Datum: the axis of the shoulder motor and the turret's flat joint face. x is forward, z up, depth outward from the face.

- Closes the side of a painting robot's turret, over a motor and its plugs.
- Joint face: an eight-sided rim, x ±135, z from +135 to −155, with a land about 14 mm wide.
- Threads in the turret: M6, 14 mm deep, at (121, 78), (−121, 78), (124, −100) and (−121, −106).
- Motor: 130 mm square, ending at depth 145.
- Plugs: below the motor, x ±30, down to z −99, at depths from 9 to 145. Their cables need room to bend.
- Carries only its own weight and knocks.
- Indoor paint shop, IP30, under a fabric sleeve that must not snag. Only coats that do not burn, and never an explosive atmosphere.
- Comes off for motor changes. 200 a year.

A deep, closed shape at 200 a year suits a sand casting in A356; a die-casting tool would not pay. The walls are 5 to 6 mm.

The cover follows the turret's eight-sided rim and narrows toward its end, from 135 to 100 mm either side of the axis. That taper draws easily from the sand and leaves no square corner for the sleeve, save at the ends of the screw ribs. The end edge is rounded by 12 mm.

It is 160 mm deep outside and 155 inside, which leaves 10 mm behind the motor. Below the plugs about 35 mm stay free for their cables.

The four screws sit in ribs outside the wall, so no hole opens into the motor room. Their heads bear 13 mm above the joint, and M6 × 25 screws then reach 12 mm into the turret. Only the joint face, the screw holes and their seats are machined. The rest stays as cast and is painted. A raised pad on the side completes the casting.

The crown stays plain. Small bosses there would hold nothing, and at the joint they would stand about 16 mm above the turret's rim, with square machined edges that could snag the sleeve.

The four screw ribs can still snag it: they end 15 mm above the joint in square edges, over 20 mm outside the wall. The pattern must round these edges by 3 mm, which still leaves 1 mm of flat round the 13 mm screw seats.

The model, in CadQuery, still has the ribs' square edges:

```python
"""Shoulder cover. The origin is on the motor's axis, 40 mm inside the joint face: y is the depth plus 40."""

import math
import cadquery as cq

STOCK = 3  # on cast faces that are machined
CLEAR = {3: 3.4, 4: 4.5, 5: 5.5, 6: 6.6, 8: 9, 10: 11, 12: 13.5, 16: 18}


def box(u0, u1, v0, v1, r=0):
    return [(u0, v0, r), (u1, v0, r), (u1, v1, r), (u0, v1, r)]


BARREL_END = 40
COWL_RIM = [(135, 56, 130), (56, 135, 130), (-56, 135, 130), (-135, 56, 130), (-135, -70, 60), (-70, -155, 40), (75, -155, 40), (135, -62, 60)]
COWL_END = [(100, 62, 40), (44, 118, 40), (-44, 118, 40), (-100, 62, 40), (-100, -55, 40), (-62, -138, 24), (66, -138, 24), (100, -36, 40)]
COWL_Y, COWL_WALL = 200, 5
COWL_PAD = [(105, box(116, 119.5, -46, 30, 1.5)), (165, box(104, 115, -42, 26, 3))]  # y, and its section there
COWL_LUGS = [(121, 78), (-121, 78), (124, -100), (-121, -106)]


def outline(y, corners, inset=0.0):
    """A convex polygon of (x, z, radius) corners with its corners rounded, drawn in by inset."""
    points = [cq.Vector(x, y, z) for x, z, _ in corners]
    bends = []
    for k, p in enumerate(points):
        a, b = (p - points[k - 1]).normalized(), (points[(k + 1) % len(points)] - p).normalized()
        angle = a.getAngle(b)
        inward = (b - a).normalized()
        p = p + inward * (inset / math.cos(angle / 2))
        r = corners[k][2] - inset
        reach = r * math.tan(angle / 2)
        bends.append((p - a * reach, p + inward * (r * (1 / math.cos(angle / 2) - 1)), p + b * reach))
    edges = []
    for bend, following in zip(bends, bends[1:] + bends[:1]):
        edges.append(cq.Edge.makeThreePointArc(*bend))
        if (bend[2] - following[0]).Length > 1e-6:
            edges.append(cq.Edge.makeLine(bend[2], following[0]))
    return cq.Wire.assembleEdges(edges)


def stadium(u0, u1, r):
    return box(u0 - r, u1 + r, -r, r, r)


def lofted(*sections):
    """A ruled loft through sections."""
    return cq.Workplane(obj=cq.Solid.makeLoft(list(sections), True))


def creases(body):
    """The sharp inside corners of a body."""
    found = []
    for edge in body.Edges():
        faces = edge.ancestors(body, "Face").Faces()
        if len(faces) != 2:
            continue
        middle = edge.positionAt(0.5)
        a, b = (face.normalAt(middle) for face in faces)
        if a.dot(b) < 0.9 and body.isInside(middle + (a - b).normalized() * 0.3):
            found.append(edge)
    return found


def lug_rib(u, v, *levels):
    """A round-nosed rib for a screw of the shoulder cover; levels are (y, width)."""
    reach = math.hypot(u, v)
    rib = lofted(*[outline(y, stadium(reach - 16, reach, width / 2)) for y, width in levels])
    return rib.rotate((0, 0, 0), (0, 1, 0), -math.degrees(math.atan2(v, u)))


def cowl_skin():
    rim = BARREL_END - STOCK
    skin = lofted(outline(rim, COWL_RIM), outline(COWL_Y, COWL_END)).faces(">Y").edges().fillet(12)
    for u, v in COWL_LUGS:
        skin = skin.union(lug_rib(u, v, (rim, 22), (BARREL_END + 15, 21)))
    skin = skin.solids()
    skin = skin.newObject(creases(skin.val())).fillet(2.5)
    pad = lofted(*[outline(y, section) for y, section in COWL_PAD]).faces(">Y").edges().fillet(2)
    return skin.union(pad)


def cowl_core():
    rim = BARREL_END - STOCK
    core = lofted(outline(rim - 1, COWL_RIM, COWL_WALL), outline(COWL_Y - COWL_WALL, COWL_END, COWL_WALL))
    return core.faces(">Y").edges().fillet(8)


cover = cowl_skin().cut(cowl_core())

# joint face
cover = cover.cut(cq.Workplane("XZ", origin=(0, BARREL_END, 0)).rect(2600, 2600).extrude(30))

# screw holes
cover = (
    cover.copyWorkplane(cq.Workplane("ZX", origin=(0, BARREL_END + 15, 0)))
    .pushPoints([(z, x) for x, z in COWL_LUGS])
    .cboreHole(CLEAR[6], 13, 2, 15)
)

result = cover
```
